The clevis joins an air chamber's push rod to a brake lever. It also works a sensing rod, because it turns on the lever as the lever swings. Datum: centre of the lever's pin, y away from the push rod.

- Lever's eye: 13 mm thick, 16 mm outer radius, on a 12.6 mm pin. The clevis turns about 40 degrees on it. The lever's arm leaves through the fork's open side, 105 degrees from the push rod with the brake released and about 64 at the end of the swing. The arm's edge on the push rod's side runs on from the eye's round, spreading 5.5 degrees from the arm's centre line.
- Sensing rod: 11 mm thick, on a 6.25 mm pin at y = 35, parallel to the first.
- Push rod: 5/8-18 UNF along the y axis from below. At least 12.7 mm must engage, and its end may come through the thread by some millimetres when the length is set.
- Load: 13.3 kN from push rod to lever.
- Salt, water, stones.

50,000 are needed a year.

A fork straddles both the eye and the sensing rod, so each pin is held on two sides. C45 is drop forged with the slot in the dies, then quenched and tempered. Forging saves milling a deep slot, and asks for 3.5 degrees of draft from a parting plane through the pins.

The ears are 14.6 mm apart, 0.8 mm clear of the eye on each side, and 6 mm thick at the parting. The lever's pin presses on them with about 13,300/(2 × 6 × 12.6) = 88 MPa. The 12.7 and 6.35 mm holes are reamed through both ears in line.

Near the push rod the slot widens to 22 mm. A 15.9 mm rod wouldn't fit between the ears, but here its end can come through. The slot's floor is 29.3 mm from the pin, 13.3 mm clear of the eye. It lies that deep because the lever's arm swings into the room: with the floor 4 mm nearer the pin, the arm would meet the floor's edge at the end of the swing, and leave the push rod's end only about 1.5 mm. Here the arm clears the edge by about 3 mm, and the push rod's end can stand out by 4 mm with about 1.5 mm to spare. An end that comes through further must be cut back to 4 mm once the length is set.

The socket gives about 19 mm of thread. Yellow zinc protects against salt.

The model, in CadQuery:

```python
"""Clevis."""

from math import acos, atan2, cos, hypot, radians, sin, tan
import cadquery as cq

PIN_SPACING = 35
LARGE_D = 12.7
SMALL_D = 6.35
EAR_IN, EAR_OUT, EAR_R, EAR_TOP, FORK_HALF, FORGE_DRAFT = 7.3, 13.3, 7.8, 45, 12.3, 3.5
# the slot's floor leaves room for the lever's arm and the push rod's end
LOOP_IN, LOOP_OUT, LOOP_TOP, SLOT_Y, FORK_Y = 11, 17, -13.5, -29.3, -35.5
SOCKET_D = 24.8
SOCKET_Y = -48.5
PUSH_ROD_D = 25.4 * 5 / 8


def touch(centre, r, point):
    """The angle at which a line from the point touches the circle."""
    x, y = point[0] - centre[0], point[1] - centre[1]
    return atan2(y, x) + acos(r / hypot(x, y))


def clevis_socket():
    """Half of it."""
    # the round is flattened a little, so that it leaves the die
    sagitta = SOCKET_D / 2 * tan(radians(45 - FORGE_DRAFT / 2))
    return (
        cq.Workplane("XZ", origin=(0, FORK_Y + 3, 0))
        .moveTo(0, SOCKET_D / 2)
        .threePointArc((sagitta, 0), (0, -SOCKET_D / 2))
        .close()
        .extrude(FORK_Y + 3 - SOCKET_Y)
    )


def clevis_forging():
    """Parted at x = 0."""
    top, low = EAR_TOP + 2, FORK_Y - 1
    outer = [(top, EAR_OUT), (LOOP_TOP, EAR_OUT), (LOOP_TOP - 5.5, LOOP_OUT), (FORK_Y, LOOP_OUT)]
    inner = [(SLOT_Y, LOOP_IN), (LOOP_TOP - 6, LOOP_IN), (LOOP_TOP - 1, EAR_IN), (top, EAR_IN)]
    points = outer + [(y, -z) for y, z in outer[::-1] + inner[::-1]] + inner

    loop_corners = cq.selectors.BoxSelector((low, -LOOP_OUT - 1, -1), (0, LOOP_OUT + 1, 1))
    slot_corners = cq.selectors.BoxSelector((FORK_Y + 1, -LOOP_IN - 1, -1), (0, LOOP_IN + 1, 1))
    fork = (
        cq.Sketch()
        .face(cq.Wire.makePolygon([cq.Vector(y, z, 0) for y, z in points], close=True))
        .vertices(loop_corners - slot_corners)
        .fillet(8)
        .reset()
        .vertices(slot_corners)
        .fillet(4.2)
    )

    ear_y = EAR_TOP - EAR_R
    lean = touch((0, ear_y), EAR_R, (FORK_HALF, LOOP_TOP))
    tip_x, tip_y = EAR_R * cos(lean), ear_y + EAR_R * sin(lean)
    bend = 20 * tan(lean / 2)  # from the corner to either end of its 20 mm round
    side = (
        cq.Workplane("XY", origin=(0, 0, -LOOP_OUT - 1))
        .moveTo(tip_x, tip_y)
        .threePointArc((0, EAR_TOP), (-tip_x, tip_y))
        .lineTo(-FORK_HALF, LOOP_TOP)
        .lineTo(-FORK_HALF, low)
        .lineTo(FORK_HALF, low)
        .lineTo(FORK_HALF, LOOP_TOP - bend)
        .tangentArcPoint(
            (FORK_HALF - bend * sin(lean), LOOP_TOP + bend * cos(lean)), relative=False
        )
        .close()
        .extrude(2 * (LOOP_OUT + 1))
    )

    half = (
        cq.Workplane("YZ")
        .placeSketch(fork)
        .extrude(FORK_HALF + 1, taper=FORGE_DRAFT)
        .intersect(side)
    )
    # round the flanks
    half = half.faces().filter(lambda face: face.normalAt().x > 0.5).edges("not |Z").fillet(1.5)

    # the socket, with a fillet where it meets the fork
    half = (
        half.union(clevis_socket())
        .faces("%CYLINDER")
        .faces("<Y")
        .edges("not(|Y or <Y)")
        .fillet(1)
    )
    return half.mirror("YZ", union=True)


pin_holes = cq.Workplane("XY", origin=(0, 0, -LOOP_OUT - 1))
large_hole = pin_holes.circle(LARGE_D / 2).extrude(2 * (LOOP_OUT + 1))
small_hole = (
    cq.Workplane("XY", origin=(0, PIN_SPACING, -LOOP_OUT - 1))
    .circle(SMALL_D / 2)
    .extrude(2 * (LOOP_OUT + 1))
)
push_rod_hole = (
    cq.Workplane("XZ", origin=(0, SOCKET_Y, 0))
    .circle(PUSH_ROD_D / 2)
    .extrude(SOCKET_Y - SLOT_Y - 2)
)

result = clevis_forging().cut(large_hole).cut(small_hole).cut(push_rod_hole)
```
